- A sheet partition separates a 350 bar hydrogen store from the electronics. This part closes the openings at one end of it, from the electronics' side.
- Distances are from the bulkhead's inner face, heights from the tray floor. The cover plate lies at 207 mm.
- The partition stops 0.5 mm short of the bulkhead. Its top and bottom corners are notched 4 mm high, as far as 19.5 mm from the bulkhead. Its top and bottom edges are folded toward the hydrogen, and the bends are rounded to 3 mm on the electronics' side.
- Through those notches pass the bulkhead's two flanges, on the floor and under the cover. They are 1.5 mm thick and reach 18.5 mm.
- At one end of the partition, a grommet's rim begins 26.5 mm from the bulkhead.
- Needed: 2,400 a year, for −10 to 40 °C outdoors under cover. It carries nothing, but must keep leaked hydrogen on its own side.

Hydrogen would find the 0.5 mm slit and the four-cornered gaps round the bulkhead's flanges. Folded sheet can't be made to fit that closely, so a foam pad lies over the partition's end and presses outward on everything round it. It is die-cut from self-adhesive closed-cell foam, 6 mm thick.

The outline is the opening plus 1 mm on each pressed edge. Between the flanges the space is 204 mm high and the pad 206. Beyond them it is 207 mm, and the pad steps out to 209. The step sits 17.5 mm from the bulkhead, so it also presses 1 mm against the flanges' edges. The end runs 1 mm into the bulkhead.

The pad reaches 25 mm along the partition. That covers the notches with 5.5 mm to spare and stays 1.5 mm clear of the grommet.

The pad alone doesn't seal the partition's bends. Their 3 mm rounding leaves a groove of 1.9 mm² behind the pad at floor and cover, which leads from each notch past the pad's end to the electronics. So both grooves are packed with butyl sealant, hard against the pad's end and for 10 mm along the partition, once the partition is screwed down and before the cover goes on. The upper filling stands 1 mm proud, so that the cover presses it. Butyl stays soft and sticks to the cover, so the upper filling is renewed whenever the cover has been off.

The part in build123d (millimetres):

```python
"""End seal. Lies on the partition and fills a bulkhead's channel, over the slit and the corner notches; about the middle of the bulkhead's inner face."""

from build123d import *

SHEET = 1.5
PLATE = 2
FLANGE = 20
TRAY_Z = -215
FLOOR = TRAY_Z + PLATE
DECK_Z = -6
BAY_H = DECK_Z - FLOOR
END_SEAL_W, END_SEAL_T, END_SEAL_OVER = 26, 6, 1  # foam parts the electrics' bay from the gas bay


def outline(points, plane=Plane.XY):
    """A face through corners (u, v) or (u, v, radius)."""
    with BuildSketch() as sketch:
        Polygon(*[p[:2] for p in points], align=None)
        for u, v, radius in (p for p in points if len(p) > 2):
            fillet(sketch.vertices().sort_by_distance((u, v, 0))[0], radius)
    return plane * sketch.face()


def both_faces(half):
    return [*half, *((p[0], -p[1], *p[2:]) for p in half[::-1])]


half, toe = BAY_H / 2 + END_SEAL_OVER, FLANGE - SHEET - END_SEAL_OVER
# the grooves at the partition's bends, behind the pad, are packed with butyl sealant at its end
with BuildPart() as seal:
    extrude(outline(both_faces([(-END_SEAL_OVER, half - SHEET, 2), (toe, half - SHEET), (toe, half), (END_SEAL_W - END_SEAL_OVER, half)])), amount=END_SEAL_T / 2, both=True)

result = seal.part
```
